A carer opens and closes the thigh strap of an exoskeleton several times a shift, by peeling the strap's end off hook tape on the front of a thigh cuff. The strap is ribbed webbing, 40 mm wide and 2 mm thick, too limp to grip at its end, and it lies there on a curve of about 123 mm radius; this part reinforces that end and gives the fingers a hold. It must not reach past the strap's long edges, where it would catch on bedding, and it has to stand wiping with disinfectant. Yearly need: 500.

A patch of coated fabric, 1.5 mm thick, is stiff enough to grip and still follows the strap's curve. It is 38 mm high, so it stays 1 mm inside each edge of the 40 mm webbing, and about 43 mm long, enough for finger and thumb. Corners of R3 don't curl or catch.

A stitched box holds it to the strap. The seam lies 7 mm in from each end, so a free lip is left there to get a nail under, and 9.5 mm in from the long edges. The box is then about 29 × 19 mm, and a pull at the lip is spread over a whole cross seam.

I cut it with a laser, which melts the coating at the edge and so stops it fraying without a hem. The fabric must therefore be polyester with a polyurethane coating, of a grade made for wiping with disinfectant, and never PVC-coated: under the laser PVC gives off hydrogen chloride, which harms the lungs and the machine. The same pass marks the seam line, and the sewer needs no template.

CAD program (FreeCAD, mm):

```python
"""Strap tab."""

import math
import FreeCAD as App
import Part
from FreeCAD import Vector

LINK_T = 5
CUFF_FLAT = (9, -36)
CUFF_KNEE_R = 50
CUFF_KNEE = 58
CUFF_R = 120
CUFF_CENTRE = Vector(-LINK_T / 2 - CUFF_KNEE_R, CUFF_FLAT[1], 0) + App.Rotation(Vector(0, 0, 1), -CUFF_KNEE).multVec(Vector(CUFF_KNEE_R - CUFF_R, 0, 0))
HOOK_T = 1.5
STRAP_T = 2
STRAP_SPAN = (76, 98)
TAB_T, TAB_H, TAB_WRAP, TAB_CORNER, TAB_SEAM = 1.5, 38, 20, 3, (7, 9.5)  # TAB_SEAM: the stitched box, in from the ends and from the edges
STITCH = (3, 0.6, 0.3)  # the last two are the width and depth of a seam's groove; the first is not used here


def spot(path, s, aside=0, z=0):
    """A point beside a path; aside is to the left, which is away from the wearer."""
    radius, first, _ = path
    angle = -math.radians(first) - s / radius
    r = radius + aside
    return CUFF_CENTRE + Vector(r * math.cos(angle), r * math.sin(angle), z)


def length_of(path):
    radius, first, last = path
    return radius * math.radians(last - first)


def ribbon(path, first, last, left, right, high):
    """A strip that follows a path between two distances and two offsets, centred on z = 0."""
    a, b, c = [spot(path, s, left, -high / 2) for s in (first, (first + last) / 2, last)]
    d, e, f = [spot(path, s, right, -high / 2) for s in (last, (first + last) / 2, first)]
    plan = Part.Wire([
        Part.Arc(a, b, c).toShape(),
        Part.LineSegment(c, d).toShape(),
        Part.Arc(d, e, f).toShape(),
        Part.LineSegment(f, a).toShape(),
    ])
    return Part.Face(plan).extrude(Vector(0, 0, high))


# A path round the front of the thigh: its radius and two angles counted clockwise from +X, seen from +Z
STRAP_R = CUFF_R + HOOK_T + STRAP_T / 2
TAB_PATH = (STRAP_R + (STRAP_T + TAB_T) / 2, STRAP_SPAN[0] - 1, STRAP_SPAN[0] - 1 + TAB_WRAP)


def strip(path, thick, high, corner):
    bent = ribbon(path, 0, length_of(path), thick / 2, -thick / 2, high)
    # The edges through the strip's thickness at the corners of its ends
    end_corners = [e for e in bent.Edges if abs(e.Length - thick) < 1e-3]
    return bent.makeFillet(corner, end_corners)


def tab_seams(path, thick, high):
    """The groove of the stitched box on the tab's outer face."""
    _, wide, deep = STITCH
    first, last, edge = TAB_SEAM[0], length_of(path) - TAB_SEAM[0], high / 2 - TAB_SEAM[1]
    floor = thick / 2 - deep
    outer = ribbon(path, first - wide / 2, last + wide / 2, thick, floor, 2 * edge + wide)
    # The island reaches past the groove's floor and top
    inner = ribbon(path, first + wide / 2, last - wide / 2, thick + 1, floor - 1, 2 * edge - wide)
    return outer.cut(inner)


tab = strip(TAB_PATH, TAB_T, TAB_H, TAB_CORNER)
tab = tab.cut(tab_seams(TAB_PATH, TAB_T, TAB_H))

result = tab.removeSplitter()
Part.show(result)
```
